One of two side members of a picking arm's upper link, set 58 mm apart, this piece joins an 86 mm shoulder housing at x = 0 (70 mm cap spigot, eight M3 on 78) to the elbow's output hub at x = 360 mm (30 mm journal, six M4 and three 4 mm pins on 21). Between them, 40 mm motors cross at x = 90.5 and 273, the first on a mount with four M4 in 15 x 56; circuit boards hang on four M3, 68 x 44 about x = 193; a spacer has M4 at (126, ±10), a bulkhead M4 at (307, ±6) and 6 mm dowels at (317, ±29), and flat panels screw to the edges at y = ±35. With y pointing down, an M12 gland for the elbow switch's lead sits at (305, 21), an M16 gland for the wrist's cable at (305, -23), and the switch itself, M5 x 0.5, at (331, 0). The second motor's cover takes M2.5 screws at (239.4, ±18.6), that motor's leads come back through the plate beside it, on the shoulder's side, and a lead clip takes an M3 in the upper edge at x = 49. It carries half of the shoulder's 62 N m peak and all of the elbow's 26 N m, in damp air, and 30 are needed yearly.

Nearly every feature is a hole square to one face, so a milled 6061-T6 plate suits it.

It is 6 mm thick and 70 mm deep, widening to 86 mm round the shoulder. Bending stress is low: at the first motor's 44 mm opening, where the mount's threads also cut in, it is 31 N m / 2.8 cm³ = 11 MPa. Thickness is settled by details instead. M2.5 threads in the edges keep 1.75 mm on each side, and M4 countersinks fit.

The elbow hub is centred by a register 2 mm deep. Ignoring screw friction, its three pins carry 26 / (3 × 0.0105) = 825 N each, which is under 60 MPa over the remaining plate.

Register, pin holes and dowel holes are made in one set-up, because they decide whether the elbow's two sides line up. The dowel holes are blind, 5 mm deep, so the outer face stays closed there.

The model, in build123d:

```python
"""Far plate."""

from typing import NamedTuple
from build123d import *

UPPER_L = 360
OVERRUN = 1
PITCH = {2: 0.4, 2.5: 0.45, 3: 0.5, 4: 0.7, 5: 0.8, 6: 1, 8: 1.25}
CLEAR = {2: 2.4, 2.5: 2.9, 3: 3.4, 4: 4.5, 5: 5.5, 6: 6.6, 8: 9}
SUNK_HEAD = 2.24  # ISO 10642, times the thread
LEAD = 0.5  # lead-in chamfer
FIT = 0.04
PRESS = 0.02
GAP = 0.5  # between a hub and the plates that it turns in


class Drive(NamedTuple):
    """A strain wave cup set with its output hub and crossed roller bearing. Its z runs from the bearing's outer face toward the input."""
    od: float  # circular spline: outside, width, bolt circle, screws, thread
    w: float
    pcd: float
    n: int
    m: float
    pd: float  # pitch diameter of the teeth
    depth: float  # from the circular spline's seat to the flexspline's face
    boss: float  # flexspline: boss, bore, bolt circle, screws, their thread and length
    bore: float
    boss_pcd: float
    boss_n: int
    boss_m: float
    boss_l: float
    hub: float  # wave generator: hub, its height, bore, set screw (0 for a D bore)
    hub_h: float
    shaft: float
    set_m: float
    roller: tuple  # crossed roller bearing: bore, outside, width
    room: float  # housing bore round the cup
    collar: tuple  # output hub: collar and its height, sleeve length, bolt circle, thread
    sleeve: float
    out_pcd: float
    out_m: float
    ring_t: float  # washer ring

    @property
    def face(self):
        return self.roller[2] + self.collar[1]

    @property
    def seat(self):
        return self.face + self.depth

    @property
    def top(self):
        return self.seat + self.w + self.hub_h

    @property
    def boss_t(self):
        return 0.084 * self.pd


SIZE_20 = Drive(70, 7.5, 62, 12, 3, 50.8, 21.3, 32, 16, 24, 8, 5, 14, 20.9, 4.7, 8, 0, (40, 65, 10), 55, (50, 4), 12, 31, 5, 2)
SIZE_17 = Drive(60, 6.5, 54, 12, 3, 43.18, 21.4, 27.2, 10, 19, 6, 5, 12, 18.8, 4.6, 8, 3, (30, 55, 10), 46, (39, 2.5), 3.5, 21, 4, 2)
SIZE_11 = Drive(40, 5, 35, 6, 2.5, 27.94, 17.2, 17.5, 7, 12.5, 6, 2.5, 10, 12.5, 3.6, 5, 2, (20, 36, 8), 30, (25, 2), 3, 13, 3, 1.5)
REGISTER = 2  # how deep an output hub sits in the piece that it is screwed to
HUB_PINS = {SIZE_17: (4, 8, 21), SIZE_11: (2.5, 6, 15)}  # diameter, length and circle of the three spring pins that carry a small hub's torque; its register alone centres it


class Motor(NamedTuple):
    """A DC servo motor with brake and encoder. Its face lies on z = 0, its shaft points up, and its three leads leave the tail along the axis."""
    d: float
    case: float
    brake: float
    encoder: float
    pilot: float
    pcd: float
    m: float
    shaft: float
    end_m: float


LARGE = Motor(40, 90, 34, 22, 18, 30, 3, 8, 4)
SHOULDER_BELT = 90.5
ELBOW_BELT = 87
B6810 = (50, 65, 7)
SENSOR_M = 5
ARM_CLIP_X = 49
ARM_H, ARM_IN, PLATE_T = 70, 29, 6
SHOULDER_D, SHOULDER_BLEND = 86, 40
CAP_PCD = 78
CAP_SCREWS = 8
BAR_X = 126
BAR_SCREWS = 20
BULKHEAD_SCREWS, BULKHEAD_DOWELS, BULKHEAD_DOWEL = ((-53, -6), (-53, 6)), ((-43, -29), (-43, 29)), (6, 16)
DOWEL_SEAT = (4, 5)  # a bulkhead dowel enters a plate so far, and its blind hole is so deep
PLATE_SCREWS = [(BAR_X, k * BAR_SCREWS / 2) for k in (-1, 1)] + [(UPPER_L + x, y) for x, y in BULKHEAD_SCREWS]
PANEL_SCREWS = (72, 184, 305)
TOP_SCREWS = (72, 184, 290)
ELBOW_MOTOR_X = UPPER_L - ELBOW_BELT
MOTOR_PLAY = 2  # round a motor where it passes a plate
ELBOW_LEAD_WAY = (28, 30)
HOME_WAY, WRIST_WAY = (305, -21), (305, 23)  # glands in the far plate, for the elbow switch's lead and the wrist's cable
COVER_OFFSET = 15
VENT_PITCH = 9.3
COVER_SCREW = 2 * VENT_PITCH
COVER_WELL = (5, 7.4)
COVER_PILOT = 1.5
SHOULDER_SLOTS = (15, 56)
BOARD_HOLES = (68, 44)
BOARD_X = 193


class Knuckle(NamedTuple):
    """The elbow or the wrist: a hub that turns between two plates, with a ring on the input side."""
    drive: Drive
    d: float
    inside: float  # from the middle to a plate's inner face
    plate_t: float
    retainer_t: float
    retainer_pcd: float
    ring_pcd: float
    ring_m: float
    bearing: tuple
    nose: tuple  # length and height of the hub's nose
    home_r: float
    range: tuple  # from straight
    home: float  # the end of the range at which the magnet lies under its switch
    pin: tuple = ()  # stop pin: diameter, length

    @property
    def back(self):
        return self.inside - GAP - self.retainer_t

    @property
    def width(self):
        return self.back + self.inside - GAP

    @property
    def outside(self):
        return self.inside + self.plate_t

    @property
    def spigot(self):
        return self.bearing[0] + 3

    @property
    def pin_seat(self):
        """How deep the stop pin stands under the retainer; its tip reaches the middle of the far plate, less the gap."""
        return self.pin[1] - self.retainer_t - self.plate_t / 2


ELBOW = Knuckle(SIZE_17, 70, ARM_IN, PLATE_T, 3, 62.5, 60, 3, B6810, (44, 46), 29, (-100, 30), -100)
PIN_ANGLE = -30
GROOVE_PLAY = 0.6
LOW, HIGH = (Align.CENTER, Align.CENTER, Align.MIN), (Align.CENTER, Align.CENTER, Align.MAX)


def face(x, y, z, normal):
    """A place on a face, for holes that go in against its normal."""
    return Plane((x, y, z), z_dir=normal)


def drilled(d, depth):
    Cylinder(d / 2, depth, align=HIGH, mode=Mode.SUBTRACT)


def tapped(m, depth):
    """A blind thread, with its tap drill three pitches deeper."""
    drilled(m, depth)
    drilled(m - PITCH[m], depth + 3 * PITCH[m])


def led_in(d, depth):
    """A seat with its lead-in chamfer."""
    drilled(d, depth)
    Cone(d / 2, d / 2 + LEAD, LEAD, align=HIGH, mode=Mode.SUBTRACT)


def countersunk(m, depth):
    drilled(CLEAR[m], depth)
    Cone(m / 2, SUNK_HEAD * m / 2, (SUNK_HEAD - 1) * m / 2, align=HIGH, mode=Mode.SUBTRACT)


def ring(pcd, n, start=0):
    return PolarLocations(pcd / 2, n, start)


def four(size):
    return GridLocations(*size, 2, 2)


def pair(pitch):
    return GridLocations(0, pitch, 1, 2)


def output_circle(g):
    """The output hub's screws lie between those of the flexspline."""
    return ring(g.out_pcd, g.boss_n, 180 / g.boss_n)


def pin_circle(g):
    return ring(HUB_PINS[g][2], 3)


def stop_groove(r, first, last, pin):
    """The arc in which a stop pin runs between two angles."""
    with BuildSketch() as groove:
        with BuildLine():
            arc = CenterArc((0, 0), r, first - OVERRUN, last - first + 2 * OVERRUN)
        SlotArc(arc, pin + GROOVE_PLAY)
    return groove.sketch


def lead_way(x, way, size):
    """A notch beside the motor at x, through which its leads come back."""
    reach, width = size
    with BuildSketch() as notch:
        with Locations((x + way * reach / 2, 0)):
            RectangleRounded(reach, width, 6)
    return notch.sketch


def arm_plate(top):
    """What both side plates share: z = 0 is the inner face, the shoulder's axis is the z axis, and `top` is the sign of y at the upper edge."""
    with BuildPart() as plate:
        with BuildSketch() as plan:
            with Locations((UPPER_L / 2, 0)):
                SlotCenterToCenter(UPPER_L, ARM_H)
            Circle(SHOULDER_D / 2)
            fillet(plan.vertices().filter_by(lambda v: 0 < v.X < SHOULDER_D / 2 and abs(v.Y) > 1), SHOULDER_BLEND)
            with Locations((SHOULDER_BELT, 0), (ELBOW_MOTOR_X, 0)):
                Circle(LARGE.d / 2 + MOTOR_PLAY, mode=Mode.SUBTRACT)
        extrude(amount=PLATE_T)
        with Locations((0, 0, PLATE_T)), Locations(*PLATE_SCREWS):
            countersunk(4, PLATE_T)
        with Locations(*[face(UPPER_L + x, y, 0, (0, 0, -1)) for x, y in BULKHEAD_DOWELS]):
            drilled(BULKHEAD_DOWEL[0] + PRESS, DOWEL_SEAT[1])
        with Locations(*[face(x, way * ARM_H / 2, PLATE_T / 2, (0, way, 0)) for way, screws in ((top, TOP_SCREWS), (-top, PANEL_SCREWS)) for x in screws]):
            tapped(2.5, 5.5)
    return plate.part


def hub_seat(k):
    """What a far plate loses round a knuckle's axis: the output hub's register, screw and pin holes, the switch's thread and the wrist's stop groove. Its paint is masked under the hub's screws."""
    g, t = k.drive, k.plate_t
    with BuildPart() as room:
        Cylinder((g.roller[0] + FIT) / 2, REGISTER, align=LOW)
        Cone((g.roller[0] + FIT) / 2 + LEAD, (g.roller[0] + FIT) / 2, LEAD, align=LOW)
        with output_circle(g):
            Cylinder(CLEAR[g.out_m] / 2, t, align=LOW)
        with pin_circle(g):
            Cylinder(HUB_PINS[g][0] / 2, t, align=LOW)
        with Locations((-k.home_r, 0)):
            Cylinder(SENSOR_M / 2, t, align=LOW)
        if k.pin:
            extrude(stop_groove(k.retainer_pcd / 2, *[PIN_ANGLE - a for a in k.range[::-1]], k.pin[0]), t / 2, (0, 0, 1))
    return room.part


with BuildPart() as plate:
    add(arm_plate(-1))
    extrude(lead_way(ELBOW_MOTOR_X, -1, ELBOW_LEAD_WAY), PLATE_T, mode=Mode.SUBTRACT)
    with Locations((0, 0, PLATE_T)):
        led_in(SIZE_20.od, PLATE_T)
        with ring(CAP_PCD, CAP_SCREWS, 180 / CAP_SCREWS):
            drilled(CLEAR[3], PLATE_T)
        with Locations((SHOULDER_BELT, 0)), four(SHOULDER_SLOTS):
            drilled(4, PLATE_T)
        with Locations((BOARD_X, 0)), four(BOARD_HOLES):  # the drivers slide out as one stack
            countersunk(3, PLATE_T)
        with Locations((ELBOW_MOTOR_X - COVER_OFFSET - COVER_SCREW, 0)), pair(2 * COVER_SCREW):
            drilled(COVER_WELL[1] + 0.4, COVER_PILOT + 0.2)
            drilled(2.5, PLATE_T)
        for (x, z), m in ((HOME_WAY, 12), (WRIST_WAY, 16)):
            with Locations((x, -z)):
                drilled(m, PLATE_T)
    with Locations(face(ARM_CLIP_X, -ARM_H / 2, PLATE_T / 2, (0, -1, 0))):
        tapped(3, 7)
    with Locations((UPPER_L, 0, 0)):
        add(hub_seat(ELBOW), mode=Mode.SUBTRACT)

result = plate.part
```
